The faceplate frame of a server network card surrounds a jack 57.7 mm wide (z = -0.8 to 11.9), whose spring tabs press on it all round, and joins the 1.57 mm board by M2 screws through holes at x = 7.6, y = ±31.5, between a bay floor at z = -3 and roof at z = 14 (origin at the board's front edge, centre line and underside). It carries a hand grip, 9.6 mm high at its foot, at y = 32.1, z = 5.55, with a 2 mm screw between two 1.5 mm pegs 6.6 mm apart, pulled with 50 N and pushed with 70 N; at y = -42.3, z = 0.8 it lies on the chassis at x = -1.6 and holds a screw sleeve with a 5.28 mm press shank. Earthing strips clip on above and below by 4 mm tabs every 9.5 mm and round its rear edge, a sprung finger is riveted at each side, and some cooling air must pass; 100,000 a year, with no welding.

Folding does it in one piece: 1 mm steel DC01, quarter-hard, from a progressive die and then nickel-plated. Top and bottom plates lie at z = 13.1 and -2, which leaves about 1 mm to the bay for the strips.

Side walls come down from the top plate to a foot on the board. Under each foot the bottom plate has a raised boss, so a screw clamps the board between them. A 0.8 mm collar on the foot gives 1.8 mm of thread, 4.5 pitches of M2.

The grip's cheek is 6.3 mm wide. As a beam free at its ends it sees 50 x 14.1 / 4 = 176 Nmm on 3.9 x 1² / 6 = 0.65 mm³ beside the screw hole. That is 271 MPa, below the strip's yield of 310. The 70 N push spreads over the grip's 9.6 mm foot, so it gives 70 x (14.1 / 4 - 9.6 / 8) = 163 Nmm, or 250 MPa, and the cheek holds that too.

An ear steps 1.3 mm forward to lie on the chassis, with a 5.2 mm hole for the sleeve. Windows take the strips' tabs and the side fingers. Two 2.8 mm vents fit in the other cheek.

CAD program (CadQuery, mm):

```python
"""Bracket."""

import cadquery as cq
from math import cos, radians, tan

SIDES = (1, -1)
BOARD_T = 1.57
M2 = 2
M2_CLEAR = 2.4
SHEET, BEND_R = 1, 0.5
FRONT, REAR, HALF_W, BOTTOM, TOP = -1.3, 11.7, 35.5, -2, 13.1
OPENING_W, OPENING_X = 58.4, 1
SEAM_W = 1  # each cheek carries its half of the bottom plate
VENT_Y, VENT_W, VENTS_Z = -32.3, 2.8, (5.2, 9)  # on the other cheek the pull tab takes their place
LIP_X, LIP_W, LIP_STEP, LIP_ROOT, LIP_ANGLE = -2.7, 56.4, 0.35, 0.3, 15
EAR_Y, EAR_Z, EAR_D, EAR_STEP, EAR_HOLE_D = -42.3, 0.8, 9.6, 1.3, 5.2
NECK_Z, NECK_H, NECK_Y = (TOP + BOTTOM) / 2, 11.6, -38.5  # the web that carries the ear
WINDOW_X, WINDOW_L, WINDOW_W = 3.4, 2.4, 4.3
WALL_WINDOW_X, WALL_WINDOW_L, WALL_WINDOW_H = 2.9, 3.4, 5.2
FOOT_X, FOOT_Y, FOOT_L, FOOT_TIP, COLLAR_H = 7.6, 31.5, 6.4, 29.2, 0.8
BOSS_D = M2_CLEAR + 2 * SHEET
BOSS_H = 0.9
RIVET_X = 8.5
RIVET_Z = 7.5
RIVET_D = 2
BRACKET_SCREWS = [(FOOT_X, s * FOOT_Y) for s in SIDES]
STRIP_PITCH = 4.75
TOP_FINGERS = 13
BOTTOM_FINGERS = 11
STRIP_REAR = 13
LAND_X = STRIP_REAR - 0.3  # the plate's edge under a strip
TAB_Y, TAB_Z = 32.1, (TOP + BOTTOM) / 2
PEG_D = 1.5
PEG_Z = 3.3


def band(plane, points, t, r):
    """Section of bent sheet about a centre line, drawn on a workplane; r is the inside radius."""
    points = [cq.Vector(*p) for p in points]
    ways = [(b - a).normalized() for a, b in zip(points, points[1:])]
    normals = [cq.Vector(-way.y, way.x) for way in ways]
    left, right = [], []
    for i, corner in enumerate(points[1:-1]):
        u, v = ways[i], ways[i + 1]
        turn = 1 if u.cross(v).z > 0 else -1
        inward = (v - u).normalized()
        centre = corner + inward * ((r + t / 2) / cos(u.getAngle(v) / 2))
        spokes = (normals[i] * turn, inward, normals[i + 1] * turn)
        for side, arcs in ((1, left), (-1, right)):
            radius = r + t / 2 - turn * side * t / 2
            arcs.append([centre - spoke * radius for spoke in spokes])

    start, end = normals[0] * (t / 2), normals[-1] * (t / 2)
    first, last = points[0] + start, points[-1] + end
    outline = plane.moveTo(first.x, first.y)
    for a, middle, b in left:
        outline = outline.lineTo(a.x, a.y).threePointArc(middle, b)
    outline = outline.lineTo(last.x, last.y)
    last = points[-1] - end
    outline = outline.lineTo(last.x, last.y)
    for a, middle, b in reversed(right):
        outline = outline.lineTo(b.x, b.y).threePointArc(middle, a)
    first = points[0] - start
    return outline.lineTo(first.x, first.y).close()


def block(x, y, z):
    """A box between two values on each axis."""
    corner = tuple(min(span) for span in (x, y, z))
    size = [abs(b - a) for a, b in (x, y, z)]
    return cq.Workplane("XY", origin=corner).box(*size, centered=False)


def about(middle, width):
    return middle - width / 2, middle + width / 2


def strip_tabs(fingers):
    """Every second finger of an EMI strip hooks through a window of the bracket."""
    return [(i - (fingers - 1) / 2) * STRIP_PITCH for i in range(0, fingers, 2)]


mid, zone = SHEET / 2, SHEET + BEND_R
top, front, wall = TOP - mid, FRONT + mid, HALF_W - mid

# top plate, cheeks and bottom plate
line = [(REAR, top), (front, top), (front, BOTTOM + mid), (REAR, BOTTOM + mid)]
bracket = band(cq.Workplane("XZ"), line, SHEET, BEND_R).extrude(HALF_W, both=True)
bracket = bracket.cut(block((FRONT, OPENING_X), about(0, OPENING_W), (BOTTOM, TOP)))

# lip, stepped up over the jack's spring tabs
knee = LIP_ROOT - LIP_STEP / tan(radians(LIP_ANGLE))
line = [(OPENING_X, top), (LIP_ROOT, top), (knee, top + LIP_STEP), (LIP_X, top + LIP_STEP)]
bracket = bracket.union(band(cq.Workplane("XZ"), line, SHEET, BEND_R).extrude(LIP_W / 2, both=True))
bracket = bracket.union(
    block((LIP_ROOT, OPENING_X), about(0, LIP_W), (BOTTOM, BOTTOM + SHEET))  # land for the lower tabs
)

for s in SIDES:  # side walls, each with a foot on the board
    bracket = bracket.cut(block((FRONT, REAR), (s * (HALF_W - zone), s * HALF_W), (TOP - zone, TOP)))
    line = [(FOOT_Y, top), (wall, top), (wall, BOARD_T + mid), (FOOT_TIP, BOARD_T + mid)]
    side_wall = band(
        cq.Workplane("YZ", origin=(FRONT + zone, 0, 0)), [(s * y, z) for y, z in line], SHEET, BEND_R
    ).extrude(REAR - FRONT - zone)
    bracket = bracket.union(side_wall)

toe, heel = about(FOOT_X, FOOT_L)
low = BOARD_T + zone
wall_cuts = (
    cq.Workplane("XZ", origin=(0, HALF_W, 0))
    .polyline([(FRONT + zone, 0), (toe, 0), (toe, low + mid), (FRONT + zone, low + mid)])
    .close()
    .polyline([(heel, 0), (REAR, 0), (REAR, RIVET_Z - 1), (heel, low + mid)])
    .close()
    .moveTo(RIVET_X, RIVET_Z)
    .circle(RIVET_D / 2 + 0.05)
    .extrude(2 * HALF_W)
)
wall_windows = (
    cq.Workplane("XZ", origin=(0, HALF_W, 0))
    .moveTo(WALL_WINDOW_X, RIVET_Z)
    .rect(WALL_WINDOW_L, WALL_WINDOW_H)
    .extrude(2 * HALF_W)
    .edges("|Y")
    .fillet(mid)
)
bracket = bracket.cut(wall_cuts).cut(wall_windows)

ear, root = front - EAR_STEP, -HALF_W - mid  # the ear steps forward to lie on the chassis
line = [(front, -HALF_W), (front, root), (ear, root - EAR_STEP), (ear, EAR_Y)]
neck = band(cq.Workplane("XY", origin=(0, 0, NECK_Z)), line, SHEET, BEND_R).extrude(NECK_H / 2, both=True)
ear_disc = (
    cq.Workplane("YZ", origin=(ear - mid, 0, 0)).moveTo(EAR_Y, EAR_Z).circle(EAR_D / 2).extrude(SHEET)
)
bracket = bracket.union(neck).union(ear_disc)

shoulder = NECK_Z + NECK_H / 2
front_cuts = (
    cq.Workplane("YZ", origin=(FRONT + SHEET, 0, 0))
    .moveTo(EAR_Y, EAR_Z)
    .circle(EAR_HOLE_D / 2)
    .polyline([(EAR_Y, EAR_Z + EAR_D / 2), (NECK_Y, shoulder), (EAR_Y, shoulder)])
    .close()
    .moveTo(TAB_Y, TAB_Z)
    .circle(M2_CLEAR / 2)
    .pushPoints([(TAB_Y, TAB_Z + s * PEG_Z) for s in SIDES])
    .circle(PEG_D / 2 + 0.1)
    .extrude(-SHEET - EAR_STEP)
)
vents = (
    cq.Workplane("YZ", origin=(FRONT + SHEET, 0, 0))
    .pushPoints([(VENT_Y, z) for z in VENTS_Z])
    .rect(VENT_W, VENT_W)
    .extrude(-SHEET - EAR_STEP)
    .edges("|X")
    .fillet(mid)
)
bracket = bracket.cut(front_cuts).cut(vents)

for z, fingers in ((top, TOP_FINGERS), (BOTTOM + mid, BOTTOM_FINGERS)):  # seats of the EMI strips
    bracket = bracket.union(block((REAR, LAND_X), about(0, fingers * STRIP_PITCH - 1), about(z, SHEET)))
    windows = (
        cq.Workplane("XY", origin=(0, 0, z - mid))
        .pushPoints([(WINDOW_X, y) for y in strip_tabs(fingers)])
        .rect(WINDOW_L, WINDOW_W)
        .extrude(SHEET)
        .edges("|Z")
        .fillet(mid)
    )
    bracket = bracket.cut(windows)
bracket = bracket.cut(block((FRONT, LAND_X), about(0, SEAM_W), (BOTTOM, 0)))

# each screw clamps boss, board and foot
cone = cq.Solid.makeCone(BOSS_D / 2 + BOSS_H, BOSS_D / 2, BOSS_H)
bosses = (
    cq.Workplane("XY", origin=(0, 0, BOTTOM + SHEET))
    .pushPoints(BRACKET_SCREWS)
    .eachpoint(lambda loc: cone.moved(loc))
)
bracket = bracket.union(bosses).cut(bosses.translate((0, 0, -SHEET)))

# tapped collars, 4.5 pitches with the foot
screws = cq.Workplane("XY", origin=(0, 0, BOARD_T)).pushPoints(BRACKET_SCREWS)
collars = screws.circle((M2 + SHEET) / 2).extrude(SHEET + COLLAR_H)
screws = cq.Workplane("XY", origin=(0, 0, BOARD_T)).pushPoints(BRACKET_SCREWS)
threads = screws.circle(M2 / 2).extrude(SHEET + COLLAR_H)
screws = cq.Workplane("XY", origin=(0, 0, BOARD_T)).pushPoints(BRACKET_SCREWS)
clearances = screws.circle(M2_CLEAR / 2).extrude(BOTTOM - BOARD_T)
bracket = bracket.union(collars).cut(threads).cut(clearances)

result = bracket
```
